At two of a motor's 18 teeth, the end insulator carries the circuit board and also sets its angle. Radii are from the motor's axis, heights from the steel. Each tooth, with its 20° of yoke, is a separate segment. The tooth is 5 mm wide from radius 31 mm to the yoke at 39.2; its shoe widens from 7.4 mm at 31 to 9.6 at 29.9. A 1.8 by 1 mm radial slot is centred at 39.5 mm. Flank film of 0.2 mm stands 0.8 mm proud and laps over. Three layers of 0.76 mm wire lie between 31.2 and 39.0 mm; links cross above, up to 5.8 mm.

The board's underside is at 6.8 mm. It spans radii 30.5 to 40 mm, is 1.6 mm thick and has a rim notch 2 mm wide and 1 mm deep over the tooth. A mould pad presses on it while hot resin is cast; the resin is then bored to radius 29.8 mm and turned to 40.5 mm. Production takes 6,000 a year.

The board needs support at both edges, and the wires need the space between. Three posts do that: two, 1.2 mm wide, on the shoe, and one, 2.8 mm wide, on the yoke. All are 0.9 mm thick, stand 6.8 mm high and run down to the steel, so the pad's force goes straight into the stack. They taper by 0.5° for the mould.

On the outer post stands a key, 1.9 by 0.7 mm and 1.4 mm high. It has 0.05 mm of play a side in the notch and ends 0.2 mm below the board's top, with a 0.2 mm lead.

Below, a 1.3 mm bridge gives the film its 0.8 mm lap and the wire a 0.5 mm radius. Flanges 3.4 mm high hold the coil's ends. A peg in the steel's slot and two lugs astride the shoe locate the piece. PPS-GF40 takes the hot casting, and injection moulding suits such small features.

CAD program (FreeCAD, mm):

```python
"""Key insulator: the cap on a stack's board end, with a key for a notch in the board's rim."""

import math

import FreeCAD as App
import Part
from FreeCAD import Vector

SEAT_D = 85  # the steel's outside diameter
TEETH = 18
TOOTH_PITCH = 360 / TEETH
SLOT_OPENING = 0.9
SHOE_TIP, SHOE_BACK_W = 29.9, 7.4  # where the shoe's tips begin to slope, from the axis, and its width at the back
TOOTH_W = 5
SHOE_BACK, YOKE_FRONT = 31, 39.2  # the slot's two flat ends, from the axis
KEY_AT, KEY_L, KEY_W = 39.5, 1.8, 1  # the slot that lines up a stack and takes the insulators' pegs, behind the tooth's root
LINER_LAP = 0.8  # it stands past the stack at both ends, and laps over the insulators
CAP_T, CAP_EDGE = 0.8, 0.5
BRIDGE_H = LINER_LAP + CAP_EDGE
CAP_GAP = 0.1  # to the joint with the next segment
FLANGE_H, FLANGE_T = 3.4, 0.8
FLANGES = ((SHOE_BACK - FLANGE_T / 2, 9.6), (YOKE_FRONT + FLANGE_T / 2, 6.4))  # on the shoe and on the yoke: the middle, from the axis, and the width
PEG_L, PEG_PLAY, PEG_LEAD = 1.4, 0.06, 0.2
LUG_L, LUG_INSIDE, LUG_PLAY, LUG_DRAFT = 1.2, 3.9, 0.05, 2  # two lugs straddle the shoe, and keep the insulator from turning on its peg
POST_T = 0.9
POSTS = (*((SHOE_BACK - POST_T / 2, y, 1.2) for y in (-3.7, 3.7)), (YOKE_FRONT + POST_T / 2, 0, 2.8))  # they carry the board's two edges: x, y and width
BOARD_KEY_W, BOARD_KEY_T, BOARD_KEY_H, BOARD_KEY_LEAD = 1.9, 0.7, 1.4, 0.2
DRAFT = 0.5
RESIN_D = 81
FOOT_R, FOOT_ANGLE, FOOT_STEP = RESIN_D / 2, 7.5, 0.35  # the insulators' feet, which the turning bares
RESIN_BOARD = 6.8

X, Y, Z = Vector(1, 0, 0), Vector(0, 1, 0), Vector(0, 0, 1)


def sector(r, angle, middle=0):
    return Part.makeCylinder(r, CAP_T, Vector(), Z, angle).rotated(Vector(), Z, middle - angle / 2)


def drafted_block(x, y, length, width, z, height):
    """A block on its base's middle, with draft on all four sides."""
    inset = height * math.tan(math.radians(DRAFT))
    a, b = length / 2, width / 2
    # the wedge narrows along y, so it is turned upright
    block = Part.makeWedge(-a, 0, -b, -b + inset, -a + inset, a, height, b, b - inset, a - inset)
    return block.rotated(Vector(), X, 90).translated(Vector(x, y, z))


def slot_peg(length, width, height, lead):
    """An upright peg with round ends, long along x, chamfered at the top."""
    r = width / 2
    a = length / 2 - r
    outline = [
        Part.LineSegment(Vector(-a, -r, 0), Vector(a, -r, 0)),
        Part.Arc(Vector(a, -r, 0), Vector(a + r, 0, 0), Vector(a, r, 0)),
        Part.LineSegment(Vector(a, r, 0), Vector(-a, r, 0)),
        Part.Arc(Vector(-a, r, 0), Vector(-a - r, 0, 0), Vector(-a, -r, 0)),
    ]
    peg = Part.Face(Part.Wire([c.toShape() for c in outline])).extrude(Vector(0, 0, height))
    return peg.makeChamfer(lead, [e for e in peg.Edges if e.CenterOfMass.z > height - 0.001])


def lug_outline(inset, z):
    """The lug at +y, between the flange's outline and the slope of the shoe."""
    half = math.radians(TOOTH_PITCH / 2)
    tip = SLOT_OPENING / 2 / math.sin(half)
    side = (SHOE_TIP - tip) * math.tan(half)
    run, fall = SHOE_BACK - SHOE_TIP, side - SHOE_BACK_W / 2
    start = side + (LUG_PLAY + inset) * math.hypot(run, fall) / run  # the slope's y at SHOE_TIP, with the play
    x1, x2 = SHOE_BACK - FLANGE_T + inset, SHOE_BACK - inset
    y1, y2 = LUG_INSIDE + inset, FLANGES[0][1] / 2 - inset
    points = [
        Vector(x1, y2, z),
        Vector(x1, start - (x1 - SHOE_TIP) * fall / run, z),
        Vector(SHOE_TIP + (start - y1) * run / fall, y1, z),
        Vector(x2, y1, z),
        Vector(x2, y2, z),
    ]
    return Part.makePolygon(points + points[:1])


def yoke_plate(gap, front, feet):
    """The insulator's plate on the yoke, with one whole foot and two halves."""
    half = math.radians(TOOTH_PITCH / 2)
    apex, back = gap / math.sin(half), SEAT_D / 2
    y1, y2 = (front - apex) * math.tan(half), (back - apex) * math.tan(half)
    segment = Part.Face(Part.makePolygon([
        Vector(front, -y1, 0), Vector(back, -y2, 0), Vector(back, y2, 0), Vector(front, y1, 0), Vector(front, -y1, 0),
    ])).extrude(Vector(0, 0, CAP_T))
    disc = Part.makeCylinder(FOOT_R - FOOT_STEP, CAP_T)
    disc = disc.multiFuse([sector(feet, FOOT_ANGLE, middle) for middle in (-TOOTH_PITCH / 2, 0, TOOTH_PITCH / 2)])
    return disc.common(segment).removeSplitter()


def make_insulator():
    """The cap on a stack's plain end. It is flush with the slot's walls, so that the liners lap over it."""
    (shoe_flange, shoe_flange_w), _ = FLANGES
    # bridge over the tooth, rounded for the wire
    bridge = Part.makeBox(FLANGES[1][0] - shoe_flange, TOOTH_W, BRIDGE_H, Vector(shoe_flange, -TOOTH_W / 2, 0))
    bridge = bridge.makeFillet(CAP_EDGE, [
        e for e in bridge.Edges if e.CenterOfMass.z > BRIDGE_H - 0.001 and abs(e.CenterOfMass.y) > TOOTH_W / 2 - 0.001
    ])
    # plates on yoke and shoe
    plates = [
        yoke_plate(CAP_GAP, YOKE_FRONT, FOOT_R),
        Part.makeBox(FLANGE_T, shoe_flange_w, CAP_T, Vector(shoe_flange - FLANGE_T / 2, -shoe_flange_w / 2, 0)),
    ]
    # the two flanges that the end turns lie between
    flanges = [drafted_block(x, 0, FLANGE_T, width, CAP_T, FLANGE_H - CAP_T) for x, width in FLANGES]
    # peg
    peg = slot_peg(KEY_L - 2 * PEG_PLAY, KEY_W - 2 * PEG_PLAY, PEG_L, PEG_LEAD)
    peg = peg.rotated(Vector(), X, 180).translated(Vector(KEY_AT, 0, 0))
    # lugs, behind the shoe's two slopes
    lug_inset = LUG_L * math.tan(math.radians(LUG_DRAFT))
    lug = Part.makeLoft([lug_outline(lug_inset, -LUG_L), lug_outline(0, 0)], True, True)
    lugs = [lug, lug.mirror(Vector(), Y)]
    return bridge.multiFuse(plates + flanges + [peg] + lugs).removeSplitter()


def make_post_insulator():
    """The cap on a stack's board end."""
    posts = []
    for x, y, width in POSTS:
        posts.append(drafted_block(x, y, POST_T, width, CAP_T, RESIN_BOARD - CAP_T))
        posts.append(Part.makeBox(POST_T, width, CAP_T, Vector(x - POST_T / 2, y - width / 2, 0)))
    return make_insulator().multiFuse(posts).removeSplitter()


cap = make_post_insulator()
key = slot_peg(BOARD_KEY_W, BOARD_KEY_T, BOARD_KEY_H, BOARD_KEY_LEAD)
key = key.rotated(Vector(), Z, 90).translated(Vector(*POSTS[-1][:2], RESIN_BOARD))

result = cap.fuse(key).removeSplitter()
Part.show(result)
```
